- Carries both front wheels and the brush roller of a pool cleaner, and takes drive from the right wheel to the brush and the left wheel.
- Datum: machine's centre plane, x positive to the right.
- Frame bushes: 8.2 mm bore, |x| from 107.4 to 116.2.
- Wheels: 8.15 mm bores, sleeves from |x| 123.5 to 137; each is kept on by an M4 x 6 screw and a 12 mm washer, and must stay free endways.
- Right wheel: slotted for a 3 x 14 mm spring pin at x = 125.5.
- Roller halves: slotted for the same pins at x = ±93.5.
- Left wheel: turns freely, driven by a 4 mm pawl that slides across the axle at x = -119.7.
- Loads: 3 N m at stall; 83 N on a wheel's outer edge at |x| = 142.
- Chlorinated water and sand.
- 50,000 a year.

The bores call for 8 mm, so the axle is turned from 8 mm bright bar in 316, which stands chlorinated water. It needs no shoulders: pins and end screws locate everything on it.

It is 274.6 mm long and ends 0.3 mm outside each wheel's sleeve. The washers therefore clamp on the axle and leave the wheels free. Each end is tapped M4, 6.5 mm deep.

Three 3 mm cross holes hold the spring pins; a 4.1 mm hole lets the pawl slide. That hole is the weak section in bending: 83 N x 22.3 mm = 1,850 N mm on 14 mm³ gives 132 MPa. In torsion it leaves about 52 mm³, so 3 N m gives 58 MPa.

Both ends are chamfered by 0.5 mm to enter the bushes.

The part in FreeCAD (millimetres):

```python
"""Front axle, along z: z = 0 is the machine's centre plane, and z is the brief's x, positive to the right."""

import FreeCAD as App
import Part
from FreeCAD import Vector

LEAD_IN = 0.5
SHAFT_D = 8
PIN_D = 3
WHEEL_X = 106
SLEEVE_FROM = 17.5
SLEEVE_TO = 31
AXLE_END = WHEEL_X + SLEEVE_TO + 0.3
AXLE_THREAD, AXLE_THREAD_DEPTH, AXLE_DRILL_DEPTH = 4, 6.5, 8
PAWL_HOLE = 4.1
PAWL_X = 119.7
ROLLER_PIN_X = 93.5
WHEEL_PIN_X = WHEEL_X + SLEEVE_FROM + 2


def cross_hole(z, d):
    return Part.makeCylinder(d / 2, 2 * SHAFT_D, Vector(-SHAFT_D, 0, z), Vector(1, 0, 0))


AXLE_PINS = [-ROLLER_PIN_X, ROLLER_PIN_X, WHEEL_PIN_X]
start = -AXLE_END
end = AXLE_END
pawl = -PAWL_X
pins = AXLE_PINS
tapped = (-AXLE_END, AXLE_END)

r, core = SHAFT_D / 2, 3.3 / 2
shaft = Part.makeCylinder(r, end - start, Vector(0, 0, start))
shaft = shaft.makeChamfer(LEAD_IN, [e for e in shaft.Edges if isinstance(e.Curve, Part.Circle)])
shaft = shaft.cut([cross_hole(pawl, PAWL_HOLE), *[cross_hole(z, PIN_D) for z in pins]])
for z in tapped:
    mouth = Vector(0, 0, z)
    way = Vector(0, 0, 1 if z == start else -1)
    thread = Part.makeCylinder(AXLE_THREAD / 2, AXLE_THREAD_DEPTH, mouth, way)
    drill = Part.makeCylinder(core, AXLE_DRILL_DEPTH, mouth, way)
    tip = Part.makeCone(core, 0, 0.6, mouth + way * AXLE_DRILL_DEPTH, way)
    shaft = shaft.cut([thread, drill, tip])

result = shaft
Part.show(result)
```
